- Upper deck of a roller truck on a tube 50 deep. One design serves a gantry's two side trucks and its torch carriage.
- Datum: truck middle, tube's front face; x along, y back. An upright plate meets it at y = −3.
- Side rollers: M8 axles at (±108, −14), pressed against the tube; 330 N each, 16 below the deck's mid-plane.
- Ø28 top rollers at x = ±72 stand through the deck's level; their axles end at y = 29.4.
- Pinion: Ø27.5, hub Ø20, at (−12, 73), lowered in from above; swings back 2.6.
- Drive pins: M6 at (38, 61) and (−32, 33).
- Side trucks: cover, M5 at (±66, 48).
- Carriage: posts, M8 at (±58, 71); chain carrier, M5 at (92, 46) and (110, 46); cable tie, M4 at (26, 93).
- Room: to y = 108.
- 300 a year.

Three trucks need the same rollers and drive, and differ only in a few screws. One plate with every hole gives a batch of 300 instead of two smaller ones.

It is laser-cut from 6 mm S235. The small holes are tapped in the plate itself, so drive, cover and chain carrier need no nuts underneath, close to the tube.

Two notches, 33 mm wide, let the top rollers through with about 3 to 4 mm at their sides. They run back to y = 34, which clears the axle ends.

Outside the notches, ears reach forward to the side rollers. Their slots are 11 × 8.4, so each roller can be pushed against the tube and clamped. Beside a slot 24.6 mm of ear is left: 330 × 16 / (24.6 × 6² / 6) = 36 MPa.

The pinion's hole is Ø32. The toothed part passes through it on assembly, and afterwards only the Ø20 hub swings there.

The model, in FreeCAD:

```python
"""Truck top plate."""

import math

import FreeCAD as App
import Part
from FreeCAD import Vector

SIDES = (-1, 1)
PLATE = 6
CLEAR = {3: 3.4, 4: 4.5, 5: 5.5, 6: 6.6, 8: 9, 10: 11}  # ISO 273 medium clearance holes
TUBE_W = 50
MODULE = 1.25
PINION_TEETH = 20
PINION_R = MODULE * PINION_TEETH / 2
RACK = 12
ROLLER_D = 28
TRUCK_GAP = 3
SIDE_ROLLER_Y = -ROLLER_D / 2
TOP_ROLLER_X = 72
UPPER_SIDE_X = 108
EAR, NOTCH_HALF, NOTCH_Y = 14, 16, 34
ROLLER_SLOT = (11, 8.4)  # a washer covers it on each face
TOP_DECK_Y = 103
DECK_SHOULDER_Y = 60
BACK_ROLLER_D = 42
POST_X = 58
POST_Y = TUBE_W + BACK_ROLLER_D / 2
COVER_HALF = 55.5
COVER_SCREW = (66, 48)
CARRIER_SCREWS = ((92, 46), (110, 46))
MOTOR_X, MOTOR_Y = -12, TUBE_W + RACK - MODULE + PINION_R
PIVOT = (38, 61)
KEEPER = (-32, 33)
TOP_DECK_TIE = (26, 93)


def outline(corners):
    """A flat shape through corners (x, y) or (x, y, radius)."""
    points = [Vector(c[0], c[1], 0) for c in corners]
    runs = []  # the points of each corner: one if sharp, three on the arc if round
    for i, corner in enumerate(corners):
        p = points[i]
        if len(corner) == 2:
            runs.append([p])
            continue
        radius = corner[2]
        to_last = (points[i - 1] - p).normalize()
        to_next = (points[(i + 1) % len(points)] - p).normalize()
        half = to_last.getAngle(to_next) / 2
        setback = radius / math.tan(half)
        middle = (to_last + to_next).normalize() * (radius / math.sin(half) - radius)
        runs.append([p + to_last * setback, p + middle, p + to_next * setback])

    edges = []
    for i, run in enumerate(runs):
        edges.append(Part.LineSegment(runs[i - 1][-1], run[0]).toShape())
        if len(run) == 3:
            edges.append(Part.Arc(*run).toShape())
    return Part.Face(Part.Wire(edges))


def both_halves(corners):
    """The corners of a shape that is symmetric about x = 0, from those of its right half."""
    return [*corners, *[(-c[0], *c[1:]) for c in reversed(corners)]]


def slot(x, y, length, width):
    """A cutter through the plate for a slot along y, centred on (x, y)."""
    r, h = width / 2, (length - width) / 2
    a, b = Vector(x + r, y - h, 0), Vector(x + r, y + h, 0)
    c, d = Vector(x - r, y + h, 0), Vector(x - r, y - h, 0)
    wire = Part.Wire([
        Part.LineSegment(a, b).toShape(),
        Part.Arc(b, Vector(x, y + h + r, 0), c).toShape(),
        Part.LineSegment(c, d).toShape(),
        Part.Arc(d, Vector(x, y - h - r, 0), a).toShape(),
    ])
    cutter = Part.Face(wire).extrude(Vector(0, 0, PLATE + 2))
    cutter.translate(Vector(0, 0, -1))
    return cutter


def hole(x, y, radius):
    """A cutter through the plate for a round hole."""
    return Part.makeCylinder(radius, PLATE + 2, Vector(x, y, -1))


def truck_deck(roller_x, side_x, rear):
    """A plate across the tube, with notches for two rollers and ears for two side rollers."""
    ear_y, ear_x = SIDE_ROLLER_Y - EAR, roller_x + NOTCH_HALF + 1
    deck = outline(both_halves([
        (roller_x - NOTCH_HALF, -TRUCK_GAP),
        (roller_x - NOTCH_HALF, NOTCH_Y, 3),
        (ear_x, NOTCH_Y, 3),
        (ear_x, ear_y, 3),
        (side_x + EAR, ear_y, 4),
        *rear,
    ])).extrude(Vector(0, 0, PLATE))
    return deck.cut([slot(s * side_x, SIDE_ROLLER_Y, *ROLLER_SLOT) for s in SIDES])


plate = truck_deck(TOP_ROLLER_X, UPPER_SIDE_X, [(UPPER_SIDE_X + EAR, DECK_SHOULDER_Y, 8), (COVER_HALF, TOP_DECK_Y, 8)])
holes = [hole(MOTOR_X, MOTOR_Y + 1, PINION_R + 3.5)]  # the pinion passes and swings here
holes += [hole(x, y, 6 / 2) for x, y in (PIVOT, KEEPER)]
holes += [hole(x, y, 5 / 2) for x, y in (*both_halves([COVER_SCREW]), *CARRIER_SCREWS)]
holes += [hole(x, y, CLEAR[8] / 2) for x, y in both_halves([(POST_X, POST_Y)])]
holes.append(hole(*TOP_DECK_TIE, 4 / 2))

result = plate.cut(holes)
Part.show(result)
```
